The ultrasonic horn of a wire bonder vibrates at 60 kHz and may be held only at a node, where it stands nearly still. This part joins the horn to the lever that carries it.

Positions along the horn, from the node; the tool is 60 mm in front:
- The horn, of 7075 aluminium, has a flange at the node, 12.04 mm in diameter and 3 mm wide. In front of it the horn is 10 mm thick, behind it 9 mm. Nothing else on the horn may be touched.
- The part comes on over the tool end and must stop in the right place.
- The lever has a hollowed saddle for 14 mm diameter, from 12 mm in front to 6 mm behind. A U-bolt of 3 mm rod pulls up at 0.
- An M3 levelling screw presses from above, 3 mm behind.
- The tool presses with up to 1.6 N.
- 200 yearly.

Clamping the horn itself would damp it, so the lever grips a sleeve that touches only the flange at the node.

- **Seat:** a 12 mm bore, pressed on the 12.04 mm flange. A shoulder, where the bore narrows to 11 mm, meets the flange's front face and sets the position.
- **Clearance:** the 11 mm bore leaves 0.5 mm round the 10 mm horn. Behind the flange the bore opens from 12 to 12.3 mm. That keeps clear of the 9 mm part, and leads the flange in during pressing.
- **Outside:** 14 mm for the saddle and 12 mm long, so that U-bolt and levelling screw both bear on it, the screw's edge 1.5 mm from the end.

Only 1 mm of wall is left at the seat. The press fit stretches it to about 71,000 MPa x 0.04 / 12 = 240 MPa. 6061 would be near its yield there; 7075-T6 has about twice that strength, and expands like the horn. But the fit pulls for good, and across the bar's grain, where T6 can crack in moist air at well under this stress. So the sleeve must be made in the T73 temper, not T6: it resists such cracking, still has about one and a half times the strength of 6061, and expands the same. The sleeve is turned and bored from bar.

The model, in FreeCAD:

```python
"""Barrel. The sleeve that the lever clamps. It is pressed onto the horn's flange and touches the horn at that node only"""

import FreeCAD as App
import Part
from FreeCAD import Vector

BARREL_D = 14
NODE_FLANGE_D = 12
NODE_FLANGE_W = 3
BARREL_L = 12

half, end = NODE_FLANGE_W / 2, BARREL_L / 2
barrel = Part.makeCylinder(BARREL_D / 2, BARREL_L, Vector(0, 0, -end))
bore = Part.makeCylinder(11 / 2, BARREL_L, Vector(0, 0, -end))
seat = Part.makeCylinder(NODE_FLANGE_D / 2, NODE_FLANGE_W, Vector(0, 0, -half))
taper = Part.makeCone(NODE_FLANGE_D / 2, (NODE_FLANGE_D + 0.3) / 2, end - half, Vector(0, 0, half))
barrel = barrel.cut(bore).cut(seat).cut(taper)

result = barrel
Part.show(result)
```
